A flat wooden rider holds his handlebar with two arms, one on each side. They don't move, but they must look like bent arms and stay in place. Datum: shoulder pin axis, x towards the hand pin.

- Shoulder pin 2.5 mm; hand pin 2.0 mm, at x = 55.7 mm. Both are already fixed in the figure, so their spacing may be slightly off.
- At the shoulder the arm lies between a 10 mm wooden spacer and a 10 mm cap, 1.8 mm apart.
- At the hand a 6.3 mm cap keeps it on.
- The same piece should fit left and right.
- The model may be lifted by one arm: 1 N.
- Indoors, in sunlight.
- 10,000 a year.

The 1.8 mm between spacer and cap sets the thickness: 1.5 mm plywood, with 0.3 mm to spare. A flat piece without engraving fits either side, and laser cutting gives the curved outline without a die.

Both holes are 0.3 mm larger than their pins, 2.8 and 2.3 mm. That takes up small errors in the pins' spacing, and a little slack does no harm in an arm that stands still.

The shoulder is round, 9.4 mm across, so it sits almost hidden under its cap. The hand is 5.6 mm across and leaves 1.65 mm of wood round the hole. Between them the outline tapers and dips at a rounded elbow 26.6 mm from the shoulder, so that it reads as a bent arm.

The wrist is the narrowest place, about 2.6 mm. A straight pull of 1 N there gives 1 / (2.6 × 1.5) = 0.26 MPa. A sideways pull at the elbow, 5.6 mm wide, gives about (1 × 55.7 / 4) / 2.1 mm³ = 7 MPa, which is still to be tested.

CAD program (CadQuery, mm):

```python
"""Arm."""

import math

import cadquery as cq

LIMB_PLY = 1.5  # thickness of the arm's plywood
RUN_PLAY = 0.3  # a loose pin in a laser-cut hole
SHOULDER = (-12.5, 137.6)
HAND = (41, 122.2)
ARM_L = math.dist(SHOULDER, HAND)
SHOULDER_R = 4.7
HAND_R = 2.8
ELBOW, ELBOW_R = (26.6, -1.7), 2.8
ARM_TOP = [(0, 4.2), (4, 3.8), (10, 3.6), (16, 2.8), (22, 1.3), (26.6, 0.6), (33, 1.5), (38, 1.9), (44, 1.5), (50, 0.9), (ARM_L, 2)]
ARM_UNDER = [(0, -4.5), (7, -5.7), (14, -5.2), (20, -4.3), (26.6, -3.9), (35, -3.6), (42, -2.8), (48, -1.9), (ARM_L, -1.8)]
BODY_PIN_D = 2.5
SMALL_PIN_D = 2


def between(top, under):
    """The flesh of a limb between its two edges."""
    return (
        cq.Workplane("XY")
        .spline(under)
        .lineTo(*top[-1])
        .spline(top[::-1])
        .close()
    )


flesh = between(ARM_TOP, ARM_UNDER).extrude(LIMB_PLY)
arm = (
    flesh
    .union(cq.Workplane("XY").circle(SHOULDER_R).extrude(LIMB_PLY))
    .union(cq.Workplane("XY").center(*ELBOW).circle(ELBOW_R).extrude(LIMB_PLY))
    .union(cq.Workplane("XY").center(ARM_L, 0).circle(HAND_R).extrude(LIMB_PLY))
    .cut(cq.Workplane("XY").circle((BODY_PIN_D + RUN_PLAY) / 2).extrude(LIMB_PLY))
    .cut(cq.Workplane("XY").center(ARM_L, 0).circle((SMALL_PIN_D + RUN_PLAY) / 2).extrude(LIMB_PLY))
)

result = arm
```
